Closes the front of an air cylinder, guides and seals its rod, and takes an air line. Datum: barrel end face, bore axis; mm.

- Barrel: 68 square, corners 11; port strip 35 to 33 wide, top at 37. Other sides: two T-slots each, 14 apart, mouth 5, inside 6.5, lip 1.2, depth 5, to continue through. Counterbore 52 H7, 2 deep; behind it a cone from 51.8 down to the bore of 50.
- O-ring 53×1.5 seals on the barrel's end.
- Four M12 screws, 50 square: heads 16×8.7, kept below the face; shanks 21; barrel threads 18 deep.
- Rod 15.95; bush 18×10; rod seal 22×5.3, its outer 1.2 narrowed to 19.5.
- The piston's stop lands 2 inside the barrel, on diameters 24.6 to 33.4, with up to 10 kN.
- G1/8 port in the strip, 8 of thread, feeding the chamber outside the stop.
- 10 bar; at most 16 outside the barrel.
- 20,000 yearly.

Rod and bore must share an axis, so spigot, bush seat and seal groove are turned in one clamping. The blank is sawn from 6061-T6 profile, which is free of casting pores at 10 bar.

The cap is 14.5 mm thick plus a 2 mm spigot, whose end is the stop face. From outside inwards come a 1.2 mm lip that holds the seal, a groove 4.5 mm wide, a narrow throat and the bush. At 10 bar the seal pushes on the lip with π/4 × (22² − 15.95²) × 1 = 180 N.

The screw pockets are 9 mm deep, which sinks the heads by 0.3 mm and leaves 5.5 mm of floor, so 15.5 mm of shank enters the barrel. At 16.6 mm across they reach past the rounded corners, and are cut open there.

The O-ring groove is 1.15 mm deep and squeezes the cord by 23%. Two 4 mm drillings join port and chamber; the inner one sits 20 mm off the axis, clear of the stop.

CAD program (CadQuery, mm):

```python
"""Front cap."""

import math
import cadquery as cq

WIDTH = 68
HEIGHT = 71
CORNER_R = 11
STRIP_TOP = 33
STRIP_FOOT = 35
STRIP_R = 0.8
PROFILE_EDGE_R = 0.3
SLOT_PITCH = 14
SLOT_MOUTH = 5  # T-slot for standard cylinder switches
SLOT_WIDTH = 6.5
SLOT_DEPTH = 5
SLOT_LIP = 1.2
AXIS_Z = WIDTH / 2
PORT_FACE = HEIGHT - AXIS_Z
EDGE = 0.3
LEAD_L, LEAD_ANGLE = 0.6, 30  # lead-in for the bush
LEAD_SLOPE = math.tan(math.radians(LEAD_ANGLE))
LEAD = LEAD_L * LEAD_SLOPE
PILOT_D = 52  # H7 counterbore in each end of the barrel, which centres the cap
SCREW_SQUARE = 50
CAP_T = 14.5
POCKET_D = 16.6
POCKET_DEPTH = 9
POCKET_OPEN = 22.5  # from the middle to where a pocket opens through its corner
SCREW_HOLE_D = 12.5
SPIGOT_D = PILOT_D - 0.05  # within f7
SPIGOT_L = 2
GLAND_ID, GLAND_OD, GLAND_DEPTH = 52.2, 56.4, 1.15  # face groove; squeezes the cap's O-ring 16 to 30 %
CAP_L = CAP_T + SPIGOT_L
PORT_AT = 8
PORT_D = 9.73
PORT_THREAD_L = 8
PORT_CORE = 8.8
PORT_CORE_L = 10
PORT_SINK_D = 10.8
AIR_D = 4
AIR_R = 20
AIR_PAST = 2  # each drilling runs on past the other's middle
DRILL_POINT = 118
WIPER_HOLE_D = 19.5
WIPER_LIP = 1.2
ROD_SEAL_OD = 22
ROD_SEAL_GROOVE_W = 4.5
THROAT_D = 16.6
BUSH_OD = 18
BUSH_L = 10
BUSH_AT = CAP_L - BUSH_L
SCREW_PLACES = [(x * SCREW_SQUARE / 2, y * SCREW_SQUARE / 2) for x, y in ((1, 1), (-1, 1), (-1, -1), (1, -1))]


def half_section(*points, plane="XZ"):
    """The closed outline through (radius, height) points that a round feature is revolved from."""
    return cq.Workplane(plane).polyline(points).close()


def drill_tip(d):
    return d / 2 / math.tan(math.radians(DRILL_POINT / 2))


def drilling(mouth, along, d, depth):
    """A blind hole with its drill point."""
    across = cq.Vector(1, 0, 0)
    plane = cq.Plane(origin=mouth, xDir=across, normal=across.cross(cq.Vector(*along)))
    section = half_section((0, 0), (d / 2, 0), (d / 2, depth), (0, depth + drill_tip(d)), plane=plane)
    return section.revolve(360, (0, 0, 0), (0, 1, 0))


def body_outline():
    """Rounded square with the port strip on top."""
    return (
        cq.Workplane("XY")
        .polyline([
            (WIDTH / 2, AXIS_Z), (STRIP_FOOT / 2, AXIS_Z), (STRIP_TOP / 2, PORT_FACE),
            (-STRIP_TOP / 2, PORT_FACE), (-STRIP_FOOT / 2, AXIS_Z), (-WIDTH / 2, AXIS_Z),
            (-WIDTH / 2, -AXIS_Z), (WIDTH / 2, -AXIS_Z),
        ])
        .close()
        .extrude(CAP_T)
        .edges("|Z").filter(lambda e: abs(e.Center().x) > STRIP_FOOT / 2 + 1).fillet(CORNER_R)
        .edges("|Z").filter(lambda e: abs(e.Center().x) < STRIP_FOOT / 2 + 1).fillet(STRIP_R)
    )


def body_profile():
    """The outline with two switch slots in each side that has no port."""
    floor = WIDTH / 2 - SLOT_DEPTH
    places = [(0, -SLOT_PITCH / 2), (0, SLOT_PITCH / 2)]
    wide = SLOT_DEPTH - SLOT_LIP
    slots = (
        cq.Workplane("XY", origin=(floor + wide / 2, 0, 0))
        .pushPoints(places).rect(wide, SLOT_WIDTH).extrude(CAP_T)
        .union(
            cq.Workplane("XY", origin=(floor + SLOT_DEPTH / 2, 0, 0))
            .pushPoints(places).rect(SLOT_DEPTH, SLOT_MOUTH).extrude(CAP_T)
        )
    )
    profile = body_outline()
    for angle in (180, 270, 360):
        profile = profile.cut(slots.rotate((0, 0, 0), (0, 0, 1), angle))
    return (
        profile.edges("|Z")
        .filter(lambda e: min(abs(e.Center().x), abs(e.Center().y)) < SLOT_PITCH)
        .fillet(PROFILE_EDGE_R)
    )


def head_pockets():
    """Pockets for the screw heads, open through the corners."""
    pitch = 2 * POCKET_OPEN + POCKET_D
    corners = cq.Workplane("XY").rarray(pitch, pitch, 2, 2).rect(POCKET_D, POCKET_D).extrude(POCKET_DEPTH)
    return cq.Workplane("XY").pushPoints(SCREW_PLACES).circle(POCKET_D / 2).extrude(POCKET_DEPTH).union(corners)


def cap_blank():
    """The cap before its middle is bored. The outer face lies on z = 0, the barrel's end face on z = CAP_T, and the port opens toward +y."""
    cap = body_outline().cut(head_pockets())
    # Broken edges round the outer face and its pockets, and at the seam with the barrel
    cap = cap.faces("<Z or >Z").edges().chamfer(EDGE)
    cap = cap.intersect(body_profile())
    # Spigot, and round it the groove for the O-ring that seals on the barrel's end
    seam = cq.Workplane("XY", origin=(0, 0, CAP_T))
    cap = cap.union(seam.circle(SPIGOT_D / 2).extrude(SPIGOT_L).faces(">Z").edges().chamfer(EDGE))
    gland = (
        cq.Workplane("XY", origin=(0, 0, CAP_T))
        .circle(GLAND_OD / 2).circle(GLAND_ID / 2).extrude(-GLAND_DEPTH)
    )
    cap = cap.cut(gland)
    cap = cap.cut(cq.Workplane("XY").pushPoints(SCREW_PLACES).circle(SCREW_HOLE_D / 2).extrude(CAP_L))
    # Port, and the two drillings that join it to the chamber
    mouth = (0, PORT_FACE, PORT_AT)
    port = cq.Workplane(cq.Plane(origin=mouth, xDir=(1, 0, 0), normal=(0, 1, 0)))
    return (
        cap.copyWorkplane(port)
        .cskHole(PORT_D, PORT_SINK_D, 90, PORT_THREAD_L)
        .cut(drilling(mouth, (0, -1, 0), PORT_CORE, PORT_CORE_L))
        .cut(drilling(mouth, (0, -1, 0), AIR_D, PORT_FACE - AIR_R + AIR_PAST))
        .cut(drilling((0, AIR_R, CAP_L), (0, 0, -1), AIR_D, CAP_L - PORT_AT + AIR_PAST))
    )


groove_end = WIPER_LIP + ROD_SEAL_GROOVE_W
# Wiper opening, seal groove, throat and bush seat
bore = half_section(
    (0, 0), (WIPER_HOLE_D / 2 + EDGE, 0), (WIPER_HOLE_D / 2, EDGE), (WIPER_HOLE_D / 2, WIPER_LIP),
    (ROD_SEAL_OD / 2, WIPER_LIP), (ROD_SEAL_OD / 2, groove_end), (THROAT_D / 2, groove_end), (THROAT_D / 2, BUSH_AT),
    (BUSH_OD / 2, BUSH_AT), (BUSH_OD / 2, CAP_L - LEAD_L), (BUSH_OD / 2 + LEAD, CAP_L), (0, CAP_L),
).revolve(360, (0, 0, 0), (0, 1, 0))

result = cap_blank().cut(bore)
```
